Four struts carry a spraying aircraft on its skids, each splayed outward by 16 degrees. Distances run down the strut from its upper end. A socket in the body's mount holds the first 30 mm; a tank bracket sits at 133 to 155 mm, a cross brace at 216 to 242 mm, and the skid's fitting from 346 to 374 mm, where the strut ends on the fitting's closed floor. All four have bores of 18.1 mm at their narrowest. The tank hangs on a 6 mm shoulder bolt that crosses the strut at 144 mm, in the plane of the splay. In a 3 g landing the skid, whose axis is at 386 mm, pushes up with 184 N and may slide freely, while the tank pulls its bolt down with 110 N, 25 mm inboard of the strut. Mud, spray and hose water are normal. 12,000 a year are required.

A skid that slides gives no sideways support, so the splay turns the landing force into bending. A round tube resists that with little weight and slips into all four bores. It is 18 mm outside with a 1 mm wall, 374 mm long, sawn from 7075-T6 and painted. Sawn tube needs no tooling of its own. The 0.1 mm in the bores is for adhesive, and a coat of paint could fill it, so the strut is painted only after its fittings are bonded on.

The larger of the two drilled holes is the 6.4 mm cross hole for the tank's bolt, 144 mm from the upper end. It cuts the wall on the two sides that bending loads most, so this is the section to check: 184 N x 242 mm x sin 16° + 110 N x 25 mm = 15 N m, and 15,000/112 mm³ = 134 MPa. At the mount's mouth the full tube sees at most 18 N m and 84 MPa. The alloy yields near 500 MPa, which leaves room for the stress peak at the hole.

The other hole is a drain. Water seeps in past the bolt, which is 0.4 mm smaller than its hole, and with no way out up to 45 ml could stand on the fitting's closed floor, where it would corrode the bore or freeze. The splay makes the inboard side of that floor the lowest, so a 3 mm hole opens the inboard wall at 372 mm, its edge 0.5 mm above the floor. It is drilled from the inboard side through fitting and tube once they are bonded, so that the two holes line up and no adhesive closes them, and before the strut is painted; bending there is under 1 N m. The fitting's designer is asked to allow this 3 mm hole through the socket's wall, centred 2 mm above its floor.

The model, in FreeCAD:

```python
"""Leg, lying along x from its upper end. LEG_FROM and BRACKET_AT are heights from a point 6 mm above that end."""

import FreeCAD as App
import Part
from FreeCAD import Vector

LEG_D = 18
TUBE_WALL = 1
LEG_FROM = -6
LEG_L = 374
BRACKET_AT = -150
TANK_BOLT_HOLE = 6.4
DRAIN_D = 3
DRAIN_X = 372  # from the upper end
ALONG_X = App.Placement(Vector(0, 0, 0), App.Rotation(Vector(1, 1, 1), 120))


def tube(d, length):
    """A tube along x."""
    outer = Part.makeCylinder(d / 2, length)
    bore = Part.makeCylinder(d / 2 - TUBE_WALL, length)
    return outer.cut(bore).transformed(ALONG_X.toMatrix())


leg = tube(LEG_D, LEG_L)
leg = leg.cut(Part.makeCylinder(TANK_BOLT_HOLE / 2, 2 * LEG_D, Vector(LEG_FROM - BRACKET_AT, 0, -LEG_D)))
leg = leg.cut(Part.makeCylinder(DRAIN_D / 2, LEG_D, Vector(DRAIN_X, 0, -LEG_D)))  # inboard wall only, drilled through the skid's fitting once that is bonded on

result = leg
Part.show(result)
```
